We need the live core of a bushing: 250 A continuous, 6.3 kA for 1 s, from a winding lug in oil to a 7.9 mm plug pin. Take z from the bushing's flange face.

- **Lug:** seats at z −121.5, facing down. Hole 10.5 mm, M10 thread, stack of lug, washer and two nuts 22.3 mm, tightened to 12 N m.
- **Resin:** cast round the core from z −119 up. It must not slip or turn.
- **Hood:** a brass sleeve, 15 mm outside and 13.00 mm bore, starts at z 42.5 and has to sit tight and flush. Its end wall begins at z 81.
- **Springs:** three split rings, 10.96 mm bore, occupy z 72.5 to 80 and squeeze the contact onto the pin.
- **Pin:** enters from above and reaches down to z 53.

Quantity is 20,000 a year.

Carrying 250 A and gripping a pin in one piece avoids a buried joint, so the core is ETP copper, turned from 15 mm bar and slit. The bar's size matches the hood and leaves 76 mm² under the lug.

The stud is 24 mm long; an 8 mm neck ends the thread below its root. Two round grooves, 1 mm deep, anchor the core in the resin. A knurled band, drawn plain, takes the torque.

The hood's seat is 13.025 mm, 0.025 tight. Above it six slits, 0.8 mm wide and 30 mm long, make the fingers, 12 mm across outside and 11 mm under the springs. Their ridge is 7.5 mm, so the pin spreads each by 0.2 mm. Behind it the bore opens to 8.1 mm and runs to z 49.5, past the pin's end. Under the springs the copper falls to 39 mm², the narrowest section that a fault current meets.

CAD program (OpenSCAD, mm):

```openscad
// Conductor.

$fn = 96;

FLANGE_T = 24;
OIL_END = -118.5;
LAND_H = 0.5;
CONE_L = 48;
COLLAR_H = 13;
MOUTH_DEPTH = 2;
PIN_D = 7.9;
COLLAR_TOP = FLANGE_T + COLLAR_H;
CONE_TOP = COLLAR_TOP + CONE_L;
ROD_D = 15;
ROD_OUT = 2.5;
STUD_D = 10;
STUD_L = 24;
STUD_CHAMFER = 1;
RELIEF_D = 8;  // the neck lies under the root of the cut thread
RELIEF_L = 3;
RELIEF_R = 1;
GROOVE_R = 2;
GROOVE_DEPTH = 1;
GROOVES_AT = [16, 44];  // anchors, from the shoulder
SHOULDER = OIL_END - LAND_H - ROD_OUT;
STUD_END = SHOULDER - STUD_L;
HOOD_BORE = 13;
HOOD_END = 2;
TIP_GAP = 0.5;
SEAT_L = 8;
SEAT_TIGHT = 0.025;
FINGER_COUNT = 6;
FINGER_D = 12;
FINGER_L = 30;
SLIT_W = 0.8;
TIP_D = 11;  // the springs' seat
TIP_L = 8.5;
SOCKET_D = 8.1;
SOCKET_L = 31;
PILOT_D = 7.1;
PILOT_L = 32;
LEAD_IN_D = 9;
RAMP_L = 2;
BACK_RAMP_L = 7;
RIDGE_D = PIN_D - 0.4;  // the pin spreads each finger by 0.2
RIDGE_L = 2.5;
BREAK = 0.3;  // of small edges
POINT = 0.3;  // of a 118 degree drill, in diameters
HOOD_L = SEAT_L + FINGER_L + TIP_GAP + HOOD_END;
HOOD_FOOT = CONE_TOP - MOUTH_DEPTH - HOOD_L;
ROD_TOP = HOOD_FOOT + SEAT_L + FINGER_L;
eps = 0.01;

// The outline to revolve about z, from corners [diameter, z].
module half_section(corners) {
    polygon([for (c = corners) [c[0] / 2, c[1]]]);
}

// Corners along a fillet of the relief, its centre at height z.
function relief_arc(z, from, to) =
    [for (a = [from:-7.5:to]) [RELIEF_D + 2 * RELIEF_R * (1 + cos(a)), z + RELIEF_R * sin(a)]];

// The conductor's section before its socket is bored and slit.
module rod_section() {
    seat_top = HOOD_FOOT + SEAT_L;
    difference() {
        half_section(concat(
            [[0, STUD_END], [STUD_D - 2 * STUD_CHAMFER, STUD_END], [STUD_D, STUD_END + STUD_CHAMFER]],
            relief_arc(SHOULDER - RELIEF_L + RELIEF_R, 270, 180),
            relief_arc(SHOULDER - RELIEF_R, 180, 90),
            [[ROD_D - 2 * BREAK, SHOULDER], [ROD_D, SHOULDER + BREAK],
             [ROD_D, HOOD_FOOT], [HOOD_BORE + SEAT_TIGHT, HOOD_FOOT],
             [HOOD_BORE + SEAT_TIGHT, seat_top - RAMP_L],
             [FINGER_D, seat_top], [FINGER_D, ROD_TOP - TIP_L], [TIP_D, ROD_TOP - TIP_L],
             [TIP_D, ROD_TOP - BREAK], [TIP_D - 2 * BREAK, ROD_TOP], [0, ROD_TOP]]));
        for (z = GROOVES_AT)
            translate([ROD_D / 2 - GROOVE_DEPTH + GROOVE_R, SHOULDER + z])
                circle(GROOVE_R);
    }
}

// [diameter, depth]
bore = [[0, -eps], [LEAD_IN_D, -eps], [LEAD_IN_D, 0], [RIDGE_D, RAMP_L], [RIDGE_D, RAMP_L + RIDGE_L],
        [SOCKET_D, RAMP_L + RIDGE_L + BACK_RAMP_L], [SOCKET_D, SOCKET_L], [PILOT_D, PILOT_L],
        [0, PILOT_L + POINT * PILOT_D]];

module conductor() {
    difference() {
        rotate_extrude()
            difference() {
                rod_section();
                half_section([for (b = bore) [b[0], ROD_TOP - b[1]]]);
            }
        // each cut slits both sides
        for (i = [0:FINGER_COUNT / 2 - 1])
            rotate([0, 0, i * 720 / FINGER_COUNT])
                translate([-ROD_D / 2, -SLIT_W / 2, ROD_TOP - FINGER_L])
                    cube([ROD_D, SLIT_W, FINGER_L + eps]);
    }
}

conductor();
```
